Needed: the cross-piece that lets one push rod swing both fingers of a claw. 120 a year.

- The rod comes from above on the centre line: 7.98 mm across, then an M6 end 14 mm long, which takes a 7 mm high lock nut underneath.
- Each finger has a crank pin, 5.98 mm across, level with this part's middle. As the fingers swing, the pins move between 21.7 and 29.4 mm from the centre line, on both sides.
- The pins run through from one finger plate to the other. The plates' inner faces are 13.2 mm apart, and this part moves between them.
- The fingers' pivot pins, 5 mm across, stand 65 mm from the centre line; a fixed block lies 19 mm above the crank pins at the top of the stroke.
- Up to 440 N up or down at each pin, sometimes at one pin first.
- Outdoors, with little grease.

The pins move sideways by 7.7 mm while the rod goes straight, so each runs in a slot. Slots 6.05 mm wide, with end centres 15 and 31.5 mm from the middle, cover that path with room at both ends.

The part is a flat bar with round ends, 78 × 13 × 12 mm, milled from plate. Its 12 mm thickness leaves 0.6 mm to each finger plate.

The metal above and below a slot is 3.5 mm high. If one such strip had to carry its pin alone as a cantilever, it would see 440 × 14.4 / 24 mm³ = 264 MPa. That is too near the yield of 6061, so it is 7075-T6. Hard anodising protects the slots from the sliding pins.

The rod's full diameter sits 8 mm deep in a socket and is bonded there, which takes the tilt when one finger touches first. The last 5 mm are tapped M6, and 9 mm of thread stay free for the nut.

The model, in build123d:

```python
"""Crosshead. The origin is the part's middle, on the rod's centre line; y points up, toward the rod, and z along the crank pins."""

from build123d import *

SLIP = 0.05
CARRIER_T = 12
FINGER_PIN_D = 6
CROSSHEAD_L, CROSSHEAD_H, SLOT_FROM, SLOT_TO = 78, 13, 15, 31.5
ROD_SOCKET = 8  # the rod's full diameter is bonded this deep in the crosshead, and takes the bending of unequal fingers
ROD_D = 8
Y = Vector(0, 1, 0)
UP = (Align.CENTER, Align.CENTER, Align.MIN)
SIDES = (-1, 1)


def drill(at, way, d, depth, lead=0):
    with Locations(Plane(at, z_dir=way)):
        Cylinder(d / 2, depth, align=UP, mode=Mode.SUBTRACT)
        if lead:
            Cone(d / 2 + lead, d / 2, lead, align=UP, mode=Mode.SUBTRACT)


with BuildPart() as head:
    with BuildSketch():
        SlotOverall(CROSSHEAD_L, CROSSHEAD_H)
        with Locations(*[(s * (SLOT_FROM + SLOT_TO) / 2, 0) for s in SIDES]):
            SlotCenterToCenter(SLOT_TO - SLOT_FROM, FINGER_PIN_D + SLIP, mode=Mode.SUBTRACT)
    extrude(amount=CARRIER_T / 2, both=True)
    drill((0, CROSSHEAD_H / 2, 0), -Y, 6, CROSSHEAD_H)
    drill((0, CROSSHEAD_H / 2, 0), -Y, ROD_D, ROD_SOCKET, 0.3)

result = head.part
```
